The front side of a robot's carrier ties together two pivot shafts, a levelling rod and the tool plate. Datum: midway between the shafts on the rear face; x right, y up, z forward.

- Shafts of 22.98 mm at (±86, 0) end at z = 18. They must be gripped without play, yet let go for service; tools reach in from above. The right one brings up to 3.6 kN.
- The rod's pin sits at (−35.2, 70), on a face at z = 57. It has an M12 thread and a bush pilot of 16 mm, 6 long. The rod pulls 2.1 kN in the plane z = 69.
- The tool plate, 228 mm wide, lies under y = −32. At z = 9 it has M6 screws from below at x = ±18, ±70 and ±108, and 5 mm dowels, 8 mm proud, at x = ±44.

In a power cut the right shaft brings 8.0 kN and the rod 4.2. Moving mass counts. Wet hall, 100 a year.

The rod pulls far in front of everything else, so the cheek is an 18 mm plate with a boss reaching out to z = 57, milled in one piece from 6061-T6.

In a power cut the rod gives 4.2 kN x 51 mm = 214 N·m at the plate's face. The 27 mm boss alone would see about 110 MPa. A gusset, 12 mm wide, runs from under the boss down to the tool plate's edge and stiffens it. The pin's bush sits in a 16 mm seat, so the thread does not take the side force.

The shaft bores are 23 mm, each slit outward by 2 mm and closed by an M6 screw from above.

The left dowel fits a round hole and places the cheek. The right one fits a slot, 7 mm long, and only sets the angle, so the dowels' spacing need not be exact.

Two windows beside the gusset take out mass and leave bars along the slopes.

CAD program (FreeCAD, mm):

```python
"""Front cheek."""

import math

import FreeCAD as App
import Part
from FreeCAD import Vector

PIVOT_X = 86  # carrier pivots, from its middle
LEVER, LEVER_ANGLE = 140, 150  # long rod's pins, from the right elbow and from the right pivot
PITCH = {4: 0.7, 5: 0.8, 6: 1, 8: 1.25, 10: 1.5, 12: 1.75}  # ISO metric coarse
TAP_DRILL = {4: 3.3, 5: 4.2, 6: 5, 8: 6.8, 10: 8.5, 12: 10.2}
CLEAR = {4: 4.5, 5: 5.5, 6: 6.6, 8: 9, 10: 11}  # ISO 273 medium
DRILL_POINT = 140
UNDER_TAP = 2  # pitches of drilled hole under a blind thread
PILOT_PLAY = 0.04  # the dowel slot is so much wider than its dowel
UNDER_PILOT = 0.5  # a blind seat is so much deeper than its pilot
EDGE = 0.5  # usual chamfer
CRANK_T, CRANK_BACK = 25, 32  # depths of the crank that holds the rod's other end; together they give the boss's height
SPACER_PILOT, SPACER_PILOT_L = 16, 6  # in an H7 seat: it carries the rod's force from the pin's plain shank into the cheek
PIN_SEAT = 29
CARRIER_W, CHEEK_UP, CHEEK_DOWN, APEX_R, CHEEK_SLOPES, CHEEK_FILLETS = 228, 17, 32, 16, (60, 30), (12, 20)
CHEEK_T = 18
WINDOW_FLOOR, WINDOW_GAP, LEFT_WINDOW_TOP, CHEEK_BARS, WINDOW_R = -15, 10.5, 26, (22, 25), 4.5
WINDOW_END_R, WINDOW_FOOT_R = (10, 9), 8
PIN_BOSS_D, GUSSET_W, GUSSET_FLARE, GUSSET_ROOT_R = 27, 12, 20, 4
GUSSET_TOE = 6  # its height at the tool plate
PIVOT_D, SLIT, CLAMP_SCREW_OUT = 23, 2, 16.5
CLAMP_THREAD = 30
TOOL_SCREW_X = (18, 70, 108)
TOOL_SCREW_THREAD, TOOL_DOWEL, TOOL_DOWEL_X, TOOL_DOWEL_L = 11.5, 5, 44, 16
DOWEL_SLOT_L, DOWEL_SLOT_DEPTH = 7, 9  # a cheek's left dowel locates it in a reamed hole; the right one only clocks it, in a slot along their line


def polar(radius, angle):
    return radius * math.cos(math.radians(angle)), radius * math.sin(math.radians(angle))


UPPER_PIN = polar(LEVER, LEVER_ANGLE)
APEX = (PIVOT_X + UPPER_PIN[0], UPPER_PIN[1])
CRANK_FACE = CRANK_BACK + CRANK_T  # the boss's face stands so far in front of the cheek's rear face
SPACER_SEAT = SPACER_PILOT_L + UNDER_PILOT
PIVOTS = [(-PIVOT_X, 0), (PIVOT_X, 0)]
CLAMP_SCREWS_X = [s * (PIVOT_X + CLAMP_SCREW_OUT) for s in (-1, 1)]
CHEEK_SCREWS_X = sorted(s * x for s in (-1, 1) for x in TOOL_SCREW_X)
DOWEL_HOLE_DEPTH, DOWEL_SLOT_W = TOOL_DOWEL_L / 2 + 2, TOOL_DOWEL + PILOT_PLAY
ORIGIN, X_AXIS, Z_AXIS = Vector(0, 0, 0), Vector(1, 0, 0), Vector(0, 0, 1)


def half_section(*corners):
    """Half of a turned section. A corner is (diameter, z)."""
    points = [Vector(d / 2, 0, z) for d, z in corners]
    return Part.Face(Part.makePolygon(points + points[:1]))


def rounded_outline(*corners):
    """A polygon of corners (x, y, radius); a radius of 0 stays sharp."""
    points = [Vector(x, y, 0) for x, y, _ in corners]
    bends = []
    for k, point in enumerate(points):
        radius = corners[k][2]
        if not radius:
            bends.append((point, point, point))
            continue
        back = (points[k - 1] - point).normalize()
        ahead = (points[(k + 1) % len(points)] - point).normalize()
        half = back.getAngle(ahead) / 2
        start = point + back * (radius / math.tan(half))
        end = point + ahead * (radius / math.tan(half))
        middle = point + (back + ahead).normalize() * (radius / math.sin(half) - radius)
        bends.append((start, middle, end))
    edges = []
    for k, (start, middle, end) in enumerate(bends):
        edges.append(Part.LineSegment(bends[k - 1][2], start).toShape())
        if corners[k][2]:
            edges.append(Part.Arc(start, middle, end).toShape())
    return Part.Face(Part.Wire(edges))


def drill_tip(d):
    return d / 2 / math.tan(math.radians(DRILL_POINT / 2))


def drilled_depth(size, thread):
    return thread + UNDER_TAP * PITCH[size]


def tapped_hole(size, thread):
    """A blind thread below z = 0, with its drilled run-out."""
    core, depth = TAP_DRILL[size], drilled_depth(size, thread)
    section = half_section((0, 0), (size, 0), (size, -thread), (core, -thread), (core, -depth), (0, -depth - drill_tip(core)))
    return section.revolve(ORIGIN, Z_AXIS, 360)


def blind_hole(d, depth):
    """A drilled hole below z = 0, with a chamfered mouth."""
    section = half_section((0, 0), (d + 2 * EDGE, 0), (d, -EDGE), (d, -depth), (0, -depth - drill_tip(d)))
    return section.revolve(ORIGIN, Z_AXIS, 360)


def pilot_seat(d, depth):
    """A bored seat below z = 0, with a flat floor and a lead-in."""
    section = half_section((0, 0), (d + 2 * EDGE, 0), (d, -EDGE), (d, -depth), (0, -depth))
    return section.revolve(ORIGIN, Z_AXIS, 360)


def through_bore(d, length, lead_in=EDGE):
    """A bore from z = 0 up, chamfered at both mouths."""
    section = half_section((0, 0), (d + 2 * lead_in, 0), (d, lead_in), (d, length - lead_in), (d + 2 * lead_in, length), (0, length))
    return section.revolve(ORIGIN, Z_AXIS, 360)


def slope_x(side, inset, y):
    """x at height y on the cheek's left (0) or right (1) slope, or on a line so far inside it."""
    nx, ny = polar(1, 90 + CHEEK_SLOPES[0] if side == 0 else 90 - CHEEK_SLOPES[1])
    return APEX[0] + (APEX_R - inset - ny * (y - APEX[1])) / nx


def cheek_outline():
    x = CARRIER_W / 2
    peak = Vector(*APEX, 0) + Vector(*polar(APEX_R, 90 + CHEEK_SLOPES[0]), 0) + Vector(*polar(APEX_R, 90 - CHEEK_SLOPES[1]), 0)
    return rounded_outline((-x, -CHEEK_DOWN, 0), (x, -CHEEK_DOWN, 0), (x, CHEEK_UP, 0), (slope_x(1, 0, CHEEK_UP), CHEEK_UP, CHEEK_FILLETS[1]),
                           (peak.x, peak.y, APEX_R), (slope_x(0, 0, CHEEK_UP), CHEEK_UP, CHEEK_FILLETS[0]), (-x, CHEEK_UP, 0))


def cheek_windows():
    left, right, floor = APEX[0] - WINDOW_GAP, APEX[0] + WINDOW_GAP, WINDOW_FLOOR
    far = slope_x(1, CHEEK_BARS[1], floor)
    return [rounded_outline((slope_x(0, CHEEK_BARS[0], floor), floor, WINDOW_END_R[0]), (left, floor, WINDOW_FOOT_R), (left, LEFT_WINDOW_TOP, WINDOW_R),
                            (slope_x(0, CHEEK_BARS[0], LEFT_WINDOW_TOP), LEFT_WINDOW_TOP, WINDOW_R)),
            rounded_outline((right, floor, WINDOW_FOOT_R), (far, floor, WINDOW_END_R[1]), (right, floor + (far - right) * math.tan(math.radians(CHEEK_SLOPES[1])), WINDOW_R))]


def gusset_outline():
    """The rod pin's boss and the gusset under it, drawn on past the cheek's lower edge."""
    apex, boss_r = Vector(*APEX, 0), PIN_BOSS_D / 2
    out = GUSSET_W / 2 + GUSSET_FLARE
    drop = math.sqrt((boss_r + GUSSET_FLARE) ** 2 - out ** 2)
    flares = []
    for s in (-1, 1):
        centre = apex + Vector(s * out, -drop, 0)
        foot = centre - Vector(s * GUSSET_FLARE, 0, 0)
        touch = apex + (centre - apex) * (boss_r / (boss_r + GUSSET_FLARE))
        middle = centre + ((foot - centre) + (touch - centre)).normalize() * GUSSET_FLARE
        toe = Vector(foot.x, -CHEEK_DOWN - 3 * GUSSET_W, 0)
        flares.append((touch, middle, foot, toe))
    (touch_l, middle_l, foot_l, toe_l), (touch_r, middle_r, foot_r, toe_r) = flares
    edges = [Part.Arc(touch_l, middle_l, foot_l).toShape(),
             Part.LineSegment(foot_l, toe_l).toShape(),
             Part.LineSegment(toe_l, toe_r).toShape(),
             Part.LineSegment(toe_r, foot_r).toShape(),
             Part.Arc(foot_r, middle_r, touch_r).toShape(),
             Part.Arc(touch_r, apex + Vector(0, boss_r, 0), touch_l).toShape()]
    return Part.Face(Part.Wire(edges))


GUSSET_TOP = APEX[1] - APEX_R  # where the gusset begins to slope


def dowel_slot():
    r = DOWEL_SLOT_W / 2
    a = DOWEL_SLOT_L / 2 - r
    edges = [Part.LineSegment(Vector(-a, -r, 0), Vector(a, -r, 0)).toShape(),
             Part.Arc(Vector(a, -r, 0), Vector(a + r, 0, 0), Vector(a, r, 0)).toShape(),
             Part.LineSegment(Vector(a, r, 0), Vector(-a, r, 0)).toShape(),
             Part.Arc(Vector(-a, r, 0), Vector(-a - r, 0, 0), Vector(-a, -r, 0)).toShape()]
    return Part.Face(Part.Wire(edges))


with_boss = True

high = CRANK_FACE if with_boss else CHEEK_T
cheek = Part.makeBox(2 * CARRIER_W, 2 * CARRIER_W, CHEEK_T, Vector(-CARRIER_W, -CARRIER_W, 0))
if with_boss:
    cheek = cheek.fuse(gusset_outline().extrude(Vector(0, 0, high))).removeSplitter()
    root = [e for e in cheek.Edges
            if abs(e.CenterOfMass.z - CHEEK_T) < 0.01
            and max(abs(e.CenterOfMass.x), abs(e.CenterOfMass.y)) < CARRIER_W - 1]
    cheek = cheek.makeFillet(GUSSET_ROOT_R, root)
    slope = [Vector(-CARRIER_W, y, z) for y, z in ((GUSSET_TOP, high), (-CHEEK_DOWN, high), (-CHEEK_DOWN, CHEEK_T + GUSSET_TOE))]
    cheek = cheek.cut(Part.Face(Part.makePolygon(slope + slope[:1])).extrude(Vector(2 * CARRIER_W, 0, 0)))
    for hole in (tapped_hole(12, PIN_SEAT), pilot_seat(SPACER_PILOT, SPACER_SEAT)):
        cheek = cheek.cut(hole.translated(Vector(*APEX, high)))

cheek = cheek.common(cheek_outline().extrude(Vector(0, 0, high + 1)))
for window in cheek_windows():
    cheek = cheek.cut(window.extrude(Vector(0, 0, high + 1)))

for x, y in PIVOTS:
    cheek = cheek.cut(through_bore(PIVOT_D, CHEEK_T).translated(Vector(x, y, 0)))
for x in CLAMP_SCREWS_X:
    screw = tapped_hole(6, CLAMP_THREAD).rotated(ORIGIN, X_AXIS, -90)
    cheek = cheek.cut(screw.translated(Vector(x, CHEEK_UP, CHEEK_T / 2)))
    cheek = cheek.cut(Part.makeCylinder(CLEAR[6] / 2, CHEEK_UP, Vector(x, 0, CHEEK_T / 2), Vector(0, 1, 0)))
    cheek = cheek.cut(Part.makeBox(2 * CLAMP_SCREW_OUT, SLIT, CHEEK_T, Vector(x - CLAMP_SCREW_OUT, -SLIT / 2, 0)))

lower_edge = Vector(0, -CHEEK_DOWN, CHEEK_T / 2)
for x in CHEEK_SCREWS_X:
    screw = tapped_hole(6, TOOL_SCREW_THREAD).rotated(ORIGIN, X_AXIS, 90)
    cheek = cheek.cut(screw.translated(lower_edge + Vector(x, 0, 0)))
dowel = blind_hole(TOOL_DOWEL, DOWEL_HOLE_DEPTH).rotated(ORIGIN, X_AXIS, 90)
cheek = cheek.cut(dowel.translated(lower_edge + Vector(-TOOL_DOWEL_X, 0, 0)))

slot_middle = lower_edge + Vector(TOOL_DOWEL_X, 0, 0)
slot = dowel_slot().rotated(ORIGIN, X_AXIS, 90).translated(slot_middle)
cheek = cheek.cut(slot.extrude(Vector(0, DOWEL_SLOT_DEPTH, 0))).removeSplitter()
mouth = [e for e in cheek.Edges
         if abs(e.CenterOfMass.y + CHEEK_DOWN) < 0.01
         and (e.CenterOfMass - slot_middle).Length < DOWEL_SLOT_L / 2 + 0.1]
cheek = cheek.makeChamfer(EDGE, mouth)

result = cheek
Part.show(result)
```
